Each low-voltage stem of a transformer gets its 1443 A from a flexible copper link, nipped between two nuts. Please design one nut that serves in both places.

The stem is tinned copper, threaded M42 x 3. From the top down, these sit on it:

1. A brass washer, 92 mm across, against which the upper nut also pulls the bushing together.
2. The upper nut, in a space of 22 mm.
3. The link: 90 mm wide, 9.5 mm thick, with a 46 mm hole.
4. A flat washer, 43 mm bore.
5. A disc spring, 90 mm outside, 46 mm bore, 3.5 mm thick when pressed flat.
6. The lower nut; 29 mm of stem is left for it.

Link and spring must sit centrally on the stem, though their holes are 4 mm wider. The current enters the stem mainly through the upper nut. A short circuit raises it to 26 kA for 2 s. All of it is in hot oil. Six a transformer, so 1800 a year.

As the upper nut is part of the current path, it is made of brass and tinned to match the stem. Brass also stays cool in the alternating field, where steel would heat. Hexagon bar gives the flats, so only the ends, spigot and thread are machined.

The hexagon is 66.7 mm across flats and 22 mm high, which fills the space above the link. Its face touches the link between diameters of 46 and 66.3 mm, about 1790 mm², so the contact carries 1443 / 1790 = 0.8 A/mm².

A spigot, 45.5 mm across and 3 mm long, centres what the nut presses on. Without it, link or spring could sit 2 mm off the stem's axis; with it, 0.25 mm. It is shorter than the flattened spring's 3.5 mm, so the lower nut always bears on the spring and never on the washer behind. The thread runs on through the spigot, which gives 25 mm, or eight turns.

The part in FreeCAD (millimetres):

```python
"""LV link nut. Its spigot centres the link or the disc spring."""

import math
import FreeCAD as App
import Part
from FreeCAD import Vector

LV = dict(stem=42, nut=22)
LV.update(link_af=66.675, spring=(90, 46, 3.5))  # the nuts that nip the link; disc spring DIN 2093 B, pressed flat
NUT_SPIGOT = 3
NUT_SPIGOT_PLAY = 0.5


def ring(outside, bore, height):
    return Part.makeCylinder(outside / 2, height).cut(Part.makeCylinder(bore / 2, height))


def hexagon(across, height, bore=0):
    """A nut or a bolt's head, its corners turned off at 30 degrees."""
    flat, corner = across / 2, across / math.sqrt(3) + 0.1
    drop = (corner - flat + 0.2) * math.tan(math.radians(30))
    radius = across / math.sqrt(3)
    points = [Vector(radius * math.cos(math.radians(60 * i)), radius * math.sin(math.radians(60 * i)), 0) for i in range(6)]
    nut = Part.Face(Part.makePolygon(points + points[:1])).extrude(Vector(0, 0, height))
    edge = [(bore / 2, 0), (flat - 0.2, 0), (corner, drop), (corner, height - drop), (flat - 0.2, height), (bore / 2, height)]
    profile = Part.Face(Part.makePolygon([Vector(x, 0, z) for x, z in edge + edge[:1]]))
    return nut.common(profile.revolve(Vector(0, 0, 0), Vector(0, 0, 1), 360))


nut = hexagon(LV["link_af"], LV["nut"], LV["stem"])
spigot = ring(LV["spring"][1] - NUT_SPIGOT_PLAY, LV["stem"], NUT_SPIGOT)
nut = nut.fuse(spigot.translated(Vector(0, 0, -NUT_SPIGOT))).removeSplitter()

result = nut
Part.show(result)
```
